Design the upright that holds up a rotating 40 mm ball screw on a travelling support, inside a folding cover.

Positions are from the screw's axis.

- A ball bearing, 50 x 65 x 7, sits round a bronze bush of 50 outside diameter that turns with the screw and sticks out on both sides of the bearing.
- The upright stands on a flat foot 69 below the axis. The foot is 40 long and 140 wide, with an M6 thread 62 to each side.
- Load: up to 0.5 kN downward, at 240 rpm.
- The cover leaves 75 to each side and 43 above the axis.
- The screw is threaded through before the upright is fastened, and the fasteners must be reached from above.
- Two per machine, 24 a year.

Half a kilonewton on a 65 x 7 seat is 1.1 MPa, so room and access shape this part more than strength. It is milled from 16 mm 6061-T6 plate.

The bearing's seat is 7 deep, flush with one face. Behind it the bore narrows to 60, which leaves a 2.5 mm shoulder for the outer ring and 5 mm round the turning bush. The shoulder stops the bearing one way only; retaining compound in the seat holds it the other way, when the bush drags on it along the screw. The head is 80 wide, so 7.5 mm of metal surrounds the bearing, and its top stays 3 mm under the cover.

Below the head the sides draw in to 65. That frees two ears, 10 thick, where M6 screws go in from above at ±62. The ears reach ±70, the full width of the foot. A small chamfer at the seat's mouth leads the bearing in.

The part in build123d (millimetres):

```python
"""Small steady. Its origin lies on the screw's axis, midway through the plate, with z along the screw and y up."""

import math
from dataclasses import dataclass, replace
from build123d import *

UP = (0, 0, 1)
DOWN = (0, 0, -1)
RIGHT = (1, 0, 0)
BACK = (0, 1, 0)
SIDES = (-1, 1)
CUT = Mode.SUBTRACT
HERE = Location()
SADDLE_T = 50
SADDLE_GAP = 50
SADDLE_TOP = SADDLE_GAP + SADDLE_T
BOX_T = 25
BOX_GAP = 40
BOX_TOP = BOX_GAP + BOX_T
LUG_H = 40
TRACK_PITCH = 480
RUNNER_H = 16
TIE_T = 10
STEADY_W = 140
STEADY_T = 16
TIE_TOP = RUNNER_H + TIE_T


def at(x, y, z, way=UP, across=None):
    """A place whose z axis points along way, and whose x axis points along across."""
    return Location(Plane((x, y, z), x_dir=across or (BACK if way[0] else RIGHT), z_dir=way))


def spot(place, x=0, y=0, z=0):
    return (place * Pos(x, y, z)).position


def heading(place, way=UP):
    return spot(place, *way) - spot(place)


def numbers(vector):
    return [round(v, 4) for v in vector]


def peg(d, z0, z1, places=(HERE,), mode=Mode.ADD):
    with Locations(*[p * Pos(0, 0, (z0 + z1) / 2) for p in places]):
        Cylinder(d / 2, abs(z1 - z0), mode=mode)


def bore(d, z0, z1, places=(HERE,)):
    peg(d, z0, z1, places, CUT)


def lead_in(d, place, size=0.8):
    """The chamfer at the mouth of a bore."""
    with Locations(place):
        Cone(d / 2 - size, d / 2 + 3 * size, 4 * size, mode=CUT)


def outline(corners, plane=Plane.XY):
    """A sketch through corners (u, v) or, if rounded, (u, v, radius)."""
    with BuildSketch(plane) as sketch:
        with BuildLine():
            Polyline(*[c[:2] for c in corners], close=True)
        make_face()
        for u, v, radius in (c for c in corners if len(c) == 3):
            fillet(sketch.vertices().sort_by_distance((u, v, 0))[0], radius)
    return sketch.sketch


def prism(corners, start, end, along="z", mode=Mode.ADD):
    """An outline extruded along an axis; its corners are (x, y), (y, z) or (x, z)."""
    plane, way = {"z": (Plane.XY.offset(start), UP), "x": (Plane.YZ.offset(start), RIGHT), "y": (Plane.XZ.offset(-start), BACK)}[along]
    extrude(outline(corners, plane), amount=end - start, dir=way, mode=mode)


def mirrored(half):
    """A whole outline from its right half."""
    return half + [(-c[0], *c[1:]) for c in half[::-1] if c[0]]


PITCH = {3: 0.5, 4: 0.7, 5: 0.8, 6: 1, 8: 1.25, 10: 1.5, 12: 1.75, 16: 2}
CLEARANCE = {3: 3.4, 4: 4.5, 5: 5.5, 6: 6.6, 8: 9, 10: 11, 12: 13.5, 16: 17.5}
HEAD = {3: 5.5, 4: 7, 5: 8.5, 6: 10, 8: 13, 10: 16, 12: 18, 16: 24}
WASHER = {3: (7, 3.2, 0.5), 8: (16, 8.4, 1.6), 16: (30, 17, 3)}


def thread(d, z0, z1, place=HERE, pitch=None, male=False):
    return {"male": male, "d": d, "pitch": pitch or PITCH[d], "from": numbers(spot(place, z=z0)), "to": numbers(spot(place, z=z1))}


@dataclass
class Screws:
    """A pattern of screws. Each place lies under a head; grip is the thickness that they clamp."""
    d: int
    length: int
    grip: float
    places: list
    kind: str = "Cap screw"
    washer: bool = False
    nut: bool = False

    def on(self, *frames):
        return replace(self, places=[f * p for f in frames for p in self.places])

    def holes(self, sunk=0, play=0):
        bore(CLEARANCE[self.d] + play, 0.5, -self.grip - 0.5, self.places)
        if sunk:
            bore((WASHER[self.d][0] if self.washer else HEAD[self.d]) + 2, 0, sunk, self.places)

    def slots(self, travel):
        for place in self.places:
            with BuildSketch(Plane(place)) as slot:
                SlotCenterToCenter(2 * travel, CLEARANCE[self.d])
            extrude(slot.sketch, amount=self.grip, dir=heading(place, DOWN), mode=CUT)

    def tapped(self, depth=None):
        bore(self.d, 0.5 - self.grip, -(self.grip + depth if depth else self.length + math.ceil(4 * PITCH[self.d])), self.places)

    def threads(self):
        return [thread(self.d, -self.grip, -self.length - 2 * PITCH[self.d], p) for p in self.places]


@dataclass
class Steady:
    """Two of them, span apart on a tie bar, carry a lying screw at height above the way. Each has a ball bearing round a sliding bush."""
    name: str
    height: int
    bore: int
    d: int
    w: int
    half: int
    bush_l: int
    span: int
    track_l: int

    @property
    def ends(self):
        return [OUTWARD[s] * Pos(self.span / 2, 0, 0) for s in SIDES]

    @property
    def axis(self):
        return at(0, 0, self.height, RIGHT)

    @property
    def track_screws(self):
        """Of the screws at 40 pitch only a few are drawn"""
        count = self.track_l // (2 * TRACK_PITCH)
        return Screws(3, 16, 5.5, [at(k * TRACK_PITCH, 0, 5.5) for k in range(-count, count + 1)])


STEADIES = {"X": Steady("Large", SADDLE_TOP + LUG_H, 70, 90, 10, 55, 60, 3700, 6300), "Y": Steady("Small", BOX_TOP + LUG_H, 50, 65, 7, 40, 50, 2890, 4980)}
OUTWARD = {s: Rot(0, 0, 90 - 90 * s) for s in SIDES}
STEADY_SCREWS = Screws(6, 20, TIE_T, [at(0, y * (STEADY_W / 2 - 8), TIE_TOP + 2 * TIE_T) for y in SIDES])
steady = STEADIES["Y"]

half, foot, face = steady.half, TIE_TOP + TIE_T - steady.height, Pos(0, 0, STEADY_T / 2)
with BuildPart() as upright:
    prism(mirrored([(STEADY_W / 2, foot), (STEADY_W / 2, foot + TIE_T), (30, foot + TIE_T, 8), (half, -half / 2, 20), (half, half, half - 10)]), -STEADY_T / 2, STEADY_T / 2)
    bore(steady.d, 0, -steady.w, [face])  # H7
    bore(steady.d - 5, 0, -STEADY_T, [face])
    lead_in(steady.d, face)
    STEADY_SCREWS.on(steady.axis.inverse()).holes()

result = upright.part
```
